Design the moving part of a DC solenoid that pulls a valve open by 3 mm. Stations run from the face of the polyurethane buffer that stops it, toward the fixed pole.

- **Fixed pole:** its face is at 33.2. The two poles must never touch, or remanence may keep the valve open. The buffer gives an estimated 0.19 at most. Each set of iron is gauged after plating, and takes a buffer of the thickness class that leaves 0.22 to 0.27 between the poles, glue included.
- **Guide:** a brass sleeve, 15 bore. An iron washer, 15.3 bore, faces the part over a length of 7.5.
- **Buffer:** 23 outside, 16.5 bore. Landing blows reach an estimated 3.8 kN.
- **Stem:** M6 stud 8.5 long. With the valve shut, its shoulder is at -6. It is tightened with 2 N m from the pole side, down a bore that narrows to 29.

The load is 67 N shut and 83 N open, and the coil gives 3,825 ampere-turns. Air must leave the closing gap within milliseconds. Life is 500,000 cycles, and we make 2,000 valves a year.

A strong pull and little remanence call for soft iron: C10C, turned, annealed after the last cut and nickel plated.

- **Pole:** 14.8 across in the 15 sleeve, or 172 mm². A pull of 100 N needs 1.21 T. Over the 3.2 gap that takes 1.21 x 0.0032 / (1.257 x 10⁻⁶) = 3,080 ampere-turns, within the coil's 3,825.
- **Side gap:** the iron washer faces π x 14.8 x 7.5 = 349 mm², twice the pole's area, so this gap costs little.
- **Striker:** a flange 27 across and 3 thick lands on the buffer. The pole face stands 33 beyond it, which leaves a nominal 0.2 between the poles. That length is held to ±0.02, which alone could leave 0.18, less than the buffer gives. It is the gauged buffer that keeps the poles apart: its gap of at least 0.22 leaves 0.03 or more at the hardest landing. At the flange's root the blow shears π x 14.8 x 3 = 139 mm², or 27 MPa. It also bends the flange, on an arm of about 2.5 to the buffer's middle: 6 x 3,800 x 2.5 / (π x 14.8 x 3²) = 136 MPa. This governs, and is below the 180 MPa or so at which annealed C10C yields. Over 500,000 landings it swings by 68 either side of 68 MPa. With a factor of 1.5 on the swing for the 0.5 root fillet, a fatigue limit of about 150 MPa and a tensile strength of about 300, that uses 102 / 150 + 68 / 300 = 0.91 of what bare steel bears. Nickel plating can take the rest, so the striker's life is open until plated samples have made their 500,000 landings without a crack at the root.
- **Notches:** two, 2 deep, for a tubular peg spanner. They end where the 23 buffer begins, so it stays fully covered.
- **Flute:** 2 wide and 1 deep, to vent the gap.

CAD program (CadQuery, mm):

```python
"""Armature. Z = 0 is its face on the stem's shoulder: station -6 with the valve shut, -3 open. +Z runs toward the fixed pole."""

import cadquery as cq

STUD_D = 6
STUD_TAP_L = 10
ARMATURE_D = 14.8
ARMATURE_L = 36
FLUTE_W = 2
FLUTE_H = 1
FLUTE_Z = 5.5
STRIKER_D = 27
STRIKER_T = 3
NOTCH_W = 3
NOTCH_H = 2
EDGE = 0.3
ROOT_R = 0.5

p = (
    cq.Workplane("XY")
    .circle(STRIKER_D / 2)
    .extrude(STRIKER_T)
    .faces(">Z")
    .workplane()
    .circle(ARMATURE_D / 2)
    .extrude(ARMATURE_L - STRIKER_T)
)
p = p.edges("%CIRCLE").edges(cq.selectors.RadiusNthSelector(0)).edges("<Z").fillet(ROOT_R)
p = p.faces(">Z").edges().chamfer(EDGE)
p = p.cut(cq.Workplane("XY").circle(STUD_D / 2).extrude(STUD_TAP_L))

# notches for a tubular peg spanner, which reaches them down the housing's bore
notches = (
    cq.Workplane("XY")
    .pushPoints([(STRIKER_D / 2, 0), (-STRIKER_D / 2, 0)])
    .slot2D(2 * NOTCH_H, NOTCH_W)
    .extrude(STRIKER_T)
)

# the flute vents the working gap
flute = (
    cq.Workplane("XZ", origin=(0, ARMATURE_D / 2, 0))
    .center(0, ARMATURE_L)
    .slot2D(2 * (ARMATURE_L - FLUTE_Z) + FLUTE_W, FLUTE_W, 90)
    .extrude(FLUTE_H)
)

result = p.cut(notches).cut(flute)
```
